We need the left outer panel of an enclosed generator that works outdoors up to 40 °C. 50,000 a year. Datum: machine centre at ground; x outward, y rearward, z up; mm.

It screws (M6) to the base at x 194, (y,z) = (−215,76), (−56,76), (104,76), (261,165). The front housing, rear panel and top cover screw to it with M6 in clip nuts: front (y,z) = (−250,346), (−266,246), and from ahead (x,z) = (150,397), (168,110); rear (263,330), (279,255); top (x,y) = (125,−187), (140,117), (148,−36).

Carry-bar bolts, M8 with 18 mm flanges, pass at (−245,436) and (234,462) into steel ears at x 150, through sleeves 12 across and 3 long. Lifting load belongs to the steel.

The air cleaner, y −85 to 85, z 104 to 178, must be reachable behind a flush 3 mm cover with five M6 screws; clip nuts add 0.6. The wheel has radius 69 about (238,69). Some cooling air enters near the front.

A large weatherproof skin with many screw points suits injection moulding, here in PP with a 3 mm wall. The face is bowed to a radius of 1,750 mm, since a curved panel is stiffer than a flat one.

The service opening has a ledge 24 mm wide, set 3.6 mm deep: 3 mm for the cover and 0.6 for the clip nuts' leaves. Five 8 mm holes in it pass the screws.

At the carry bars, 21 mm wells sink the bolt heads. Their floors are 3 mm thick with 12.4 mm holes, so the sleeves take the squeeze and the panel is only located. Smaller wells sink the heads of the four base screws.

Nine lugs take the clip nuts of top, front and rear, and thicken toward their roots; five reach inward, and four reach past the panel's front and rear edges. Four slots, about 9 mm high and 34 to 50 long, let air in near the front; they lie along the mould's pull and need no slides. The lower rear edge is cut away as a wheel arch.

The model, in CadQuery:

```python
"""Left side. The finished panel lies at negative x: outward is -x."""

from math import cos, hypot, radians, sin, sqrt, tan
import cadquery as cq

WALL, SEAM, DRAFT = 3, 0.4, tan(radians(1))
FLOOR_Z = 43
EAVE_Z = 414
ARCH_Z = 143
FLANK_X, FLANK_Z, FLANK_R, SILL_X, RIM_X = 226, 130, 1750, 218, 178
ROOF = [(302, EAVE_Z, 5), (243, 492, 35), (84, 495, 6), (62, 482, 6), (-273, 475, 28), (-289, EAVE_Z, 3)]
ARCH = [(118, FLOOR_Z, 4), (186, ARCH_Z, 22)]
SIDE = [*ROOF, (-222, 356, 26), (-288, 97, 22), (-256, FLOOR_Z, 10), *ARCH, (305, ARCH_Z, 10), (305, 205, 12), (268, 215, 16), (238, 360, 16)]
FLANK = [(250, 388, 4), (196, 452, 20), (92, 458, 6), (64, 450, 6), (-204, 403, 6), (-217, 387, 4), (-197, 357, 30), (-238, 116, 8),
         (-224, 92, 4), (134, 92, 4), (178, 157, 26), (252, 157, 4), (252, 196, 4), (243, 209, 10), (220, 361, 18)]
SHOULDER, CROWN = (176, 0.053), (199, 0.097)  # planes of those two outlines: x at the roof, and its gain a mm further down
ROOF_Z, BEVEL = 495, (8, 7)  # the bevel round a side: in and out
TOP_SEAM = [(138, -330), (138, -197), (161, -172), (161, 128), (136, 160), (136, 330)]
SCOOP = [(-142, 502, 0), (-84, 442, 8), (34, 453, 20), (94, 502, 0)]
SCOOP_WALL = [(0, 0), (6, 5), (14, 23), (30, 34)]  # height and spread: a bevel runs round its rim
SILL = [(-300, 0, 0), (340, 0, 0), (340, 132, 0), (170, 132, 200), (-30, 124, 200), (-130, 103, 60), (-300, 98, 0)]
CREASE_TIP, CREASE_END = (-100, 324), (256, 379)
VENT_Z, VENT_PITCH, VENT_H, VENT_END = 102, 22, 8, -198
HATCH = [(-150, 305, 14), (-182, 215, 14), (-135, 105, 12), (120, 105, 12), (160, 170, 10), (235, 170, 12), (205, 345, 14)]
HATCH_LEDGE = 24
FRONT = [(FLOOR_Z, 275, 196, 20), (96, 304, 197, 20), (135, 298, 194, 17), (170, 288, 189, 12), (230, 288, 186, 9), (366, 288, 186, 9), (378, 298, 182, 9), (EAVE_Z, 289, 181, 9)]
END_BACK = 215
BASE_X = 193.5
BASE_Y = (-262, 296)
SLEEVE_D = 12
BARS = [(-245, 436), (234, 462)]
BAR_X = 147.5
EAR_T = 2.5
LEAF, REACH, SCREW_HOLE = 0.6, 9, 7


def at(origin, normal, x_dir):
    return cq.Plane(origin, x_dir, normal)


def side_on(x):
    return at((x, 0, 0), (1, 0, 0), (0, 1, 0))


def level(z):
    return at((0, 0, z), (0, 0, 1), (1, 0, 0))


def oblong(u0, u1, v0, v1, r=0):
    return [(u0, v0, r), (u1, v0, r), (u1, v1, r), (u0, v1, r)]


def inset(corners, d):
    """The outline moved in by d."""
    moved = []
    for p, q, n in zip(corners[-1:] + corners, corners, corners[1:] + corners[:1]):
        a, b = (cq.Vector(e[0] - s[0], e[1] - s[1]).normalized() for s, e in ((p, q), (q, n)))
        k, turn = d / (1 + a.dot(b)), 1 if a.cross(b).z > 0 else -1
        moved.append((q[0] - k * (a.y + b.y), q[1] + k * (a.x + b.x), q[2] and max(q[2] - turn * d, 0.8)))
    return moved


def outline(corners, place):
    """A wire with rounded corners; place turns (u, v) into a point."""
    points = [cq.Vector(place(u, v)) for u, v, _ in corners]
    face = cq.Face.makeFromWires(cq.Wire.makePolygon(points, close=True))
    for point, (_, _, r) in zip(points, corners):
        if r:
            corner = min(face.Vertices(), key=lambda v: (v.Center() - point).Length)
            face = face.fillet2D(r, [corner])
    return face.outerWire()


def loft(wires):
    return cq.Workplane(obj=cq.Solid.makeLoft(wires, True))


def stack(plane, corners, *steps):
    """The outline lofted through steps of (height over the plane, inset)."""
    return loft([outline(inset(corners, d), lambda u, v: plane.toWorldCoords((u, v, h))) for h, d in steps])


def prism(plane, corners, low, high, d=0):
    return stack(plane, corners, (low, d), (high, d))


def recess(plane, corners, height, slope, t=0):
    """What a recess takes away: its floor is the outline, its walls open by slope. t grows it by a wall."""
    grow = t * (hypot(1, slope) - slope)
    return stack(plane, corners, (-t, -grow), (height, -grow - (height + t) * slope))


def peg(plane, d, low, high, slope=0):
    """A round pin along the plane's normal, d across at low."""
    r, h, base = d / 2, high - low, cq.Vector(0, 0, low)
    pin = cq.Solid.makeCone(r, r + slope * h, h, base) if slope else cq.Solid.makeCylinder(r, h, base)
    return pin.moved(cq.Location(plane))


def brick(x0, x1, y0, y1, z0, z1):
    return cq.Workplane("XY", origin=(x0, y0, z0)).box(x1 - x0, y1 - y0, z1 - z0, centered=False)


def flank_x(z, t=0):
    return FLANK_X - FLANK_R + sqrt((FLANK_R - t) ** 2 - (z - FLANK_Z) ** 2)


def lean(z):
    return (z - FLOOR_Z) * DRAFT


def top_seats():
    return [at(p, (0, 0, 1), (-1, 0, 0)) for p in [(125, -187, 467), (140, 117, 484), (148, -36, 470)]]


def face_seats():
    return [at(p, (0, -1, 0), (-1, 0, 0)) for p in ((150, -287, 397), (168, -296, 110))]


def wing_seats(end):
    spots = {-1: ((250, 346), (266, 246)), 1: ((263, 330), (279, 255))}[end]
    return [at((186 - (y - END_BACK) * DRAFT, end * y, z), (1, end * DRAFT, 0), (-DRAFT, end, 0)) for y, z in spots]


def sill_seats():
    spots = [(-215, 76), (-56, 76), (104, 76), (261, 165)]
    return [at((BASE_X + lean(z) + WALL + LEAF, y, z), (1, 0, -DRAFT), (DRAFT, 0, 1)) for y, z in spots]


def hatch_seats():
    line, seats = inset(HATCH, HATCH_LEDGE - REACH), []
    for edge, f in ((6, 0.08), (6, 0.5), (6, 0.92), (1, 0.25), (5, 0.15)):
        (y0, z0, _), (y1, z1, _) = line[edge], line[(edge + 1) % len(line)]
        seats.append((y0 + f * (y1 - y0), z0 + f * (z1 - z0)))
    return seats


BAR_SEATS = [at((BAR_X + EAR_T + WALL, y, z), (1, 0, 0), (0, 1, 0)) for y, z in BARS]


def wells(seats, d, t, height=45):
    return cq.Workplane().newObject([peg(seat, d + 2 * t, -t, height, 2 * DRAFT) for seat in seats])


def bores(seats, d=SCREW_HOLE, deep=8):
    return cq.Workplane().newObject([peg(seat, d, -deep, 1) for seat in seats])


def tab(seat, length, half=9):
    """The lug that a clip nut grips, thickening toward its root."""
    top, grow = -WALL - LEAF, max(length - 10, 1) * DRAFT * 0.6
    section = [(REACH, top, 0), (-10, top, 0), (-length, top + grow, 0), (-length, top - WALL - grow, 0), (-10, top - WALL, 0), (REACH, top - WALL, 0)]
    plan = [(REACH, -half, 2), (REACH, half, 2), (-length, half + 2 * grow, 0), (-length, -half - 2 * grow, 0)]
    lug = prism(cq.Plane.named("XZ"), section, -20, 20).intersect(prism(level(0), plan, -20, 0))
    return cq.Workplane(obj=lug.val().moved(cq.Location(seat)))


def flank(t):
    """The bowed outer face of a side, stepped in along the sill; t lies under it."""
    return (
        cq.Workplane("XZ")
        .moveTo(100, 30)
        .lineTo(flank_x(30, t), 30)
        .threePointArc((FLANK_X - t, FLANK_Z), (flank_x(510, t), 510))
        .lineTo(100, 510)
        .close()
        .extrude(325, both=True)
        .cut(recess(side_on(SILL_X), SILL, 10, 3, t))
    )


def side_form(t):
    """The outer body of a side; t lies under it."""
    def ring(corners, d, plane, dx):
        return outline(inset(corners, d), lambda y, z: (plane[0] + dx + plane[1] * (ROOF_Z - z), y, z))

    body = loft([ring(SIDE, t - 0.4, SHOULDER, -72), ring(SIDE, t + 0.7, SHOULDER, -0.4 * t), ring(SIDE, BEVEL[0] + 0.6 * t, SHOULDER, BEVEL[1] - 0.9 * t),
                 ring(FLANK, 0.4 * t, CROWN, 2 - t)])
    scoop = at((166, 0, 481), (cos(radians(24)), 0, sin(radians(24))), (0, 1, 0))
    scoop_cut = stack(scoop, [(y, z - 481, r) for y, z, r in SCOOP], *[(h - t, -out - t / 2) for h, out in SCOOP_WALL])
    (y0, z0), (y1, z1) = CREASE_TIP, CREASE_END
    vees = [cq.Wire.makePolygon([(flank_x(z) - deep - t, y, z), (flank_x(z + up) + 3 - t, y, z + up), (flank_x(z - down) + 3 - t, y, z - down)], close=True)
            for y, z, deep, up, down in ((y0, z0, -0.5, 5, 9), (y1, z1, 7, 14, 25))]
    return (
        body.intersect(flank(t))
        .cut(scoop_cut)
        .cut(loft(vees))  # crease
        .cut(wells(BAR_SEATS, 21, t, 60))
        .cut(wells(sill_seats(), 19, t))
    )


def rebate(corners, deep, t):
    return prism(side_on(0), corners, 190, 240, -t).cut(flank(deep + t))


def base_plan(t):
    return stack(level(FLOOR_Z), oblong(-BASE_X, BASE_X, *BASE_Y, 16), (t, t), (134, t - (134 - t) * DRAFT))


def end_form(rows, t):
    """The body of an end moulding, facing -y and open above and below."""
    def plan(z, y, x, c):
        edge = x - (y - c - END_BACK) * DRAFT
        half = [(edge - c, -y, 0), (edge, c - y, 0), (x + 20 * DRAFT, 20 - END_BACK + 2 * t, 0)]
        return outline(inset(half + [(-u, v, r) for u, v, r in half[::-1]], t), lambda u, v: (u, v, z))

    return loft([plan(*row) for row in rows])


def side_shell():
    """A side, built on the right."""
    tops, (ear, cheek), wings = top_seats(), face_seats(), wing_seats(-1) + wing_seats(1)
    outer, middle = side_form(0), side_form(WALL / 2)
    top_plan = TOP_SEAM + [(-x, y) for x, y in TOP_SEAM[::-1]]

    body = (
        outer.cut(rebate(HATCH, WALL + LEAF, 0))
        .cut(side_form(WALL).cut(rebate(HATCH, WALL + LEAF, WALL)))
        .cut(brick(0, RIM_X, -330, 330, 0, EAVE_Z + SEAM))
        .cut(cq.Workplane("XY", origin=(0, 0, 400)).polyline(top_plan).close().extrude(110))
        .cut(base_plan(-SEAM))
    )
    for k in range(4):
        z = VENT_Z + k * VENT_PITCH
        slot = [(-247 + 5.5 * k, z - VENT_H / 2, 1.5), (VENT_END, z - VENT_H / 2, 1.5), (VENT_END, z + VENT_H / 2, 1.5), (-245 + 5.5 * k, z + VENT_H / 2, 1.5)]
        body = body.cut(recess(side_on(208), slot, 25, 2 * DRAFT))

    holes = cq.Workplane(side_on(195)).pushPoints(hatch_seats()).circle(4).extrude(45)
    body = body.cut(prism(side_on(0), HATCH, 195, 240, HATCH_LEDGE)).cut(holes)

    for seat in tops:
        body = body.union(tab(seat, 75).intersect(middle))
    for seat in wings:
        body = body.union(tab(seat, 30).cut(middle))
    ear_root = brick(141, 195, -283.4, -280.4, 404, EAVE_Z + 3).union(brick(141, 195, -287, -280.4, EAVE_Z + 1, EAVE_Z + 4))
    return (
        body.union(tab(ear, 12, 7.5))
        .union(brick(141, 162, -283.4, -280.4, 404, EAVE_Z + 3))
        .union(ear_root.intersect(outer))
        .union(tab(cheek, 13).intersect(end_form(FRONT, WALL + 0.2)))
        .union(brick(RIM_X, RIM_X + WALL, -290, -279, 101, 119).cut(middle))
        .cut(bores(tops + wings + [ear, cheek] + sill_seats()))
        .cut(bores(BAR_SEATS, SLEEVE_D + 0.4))
    )


result = side_shell().mirror("YZ")
```
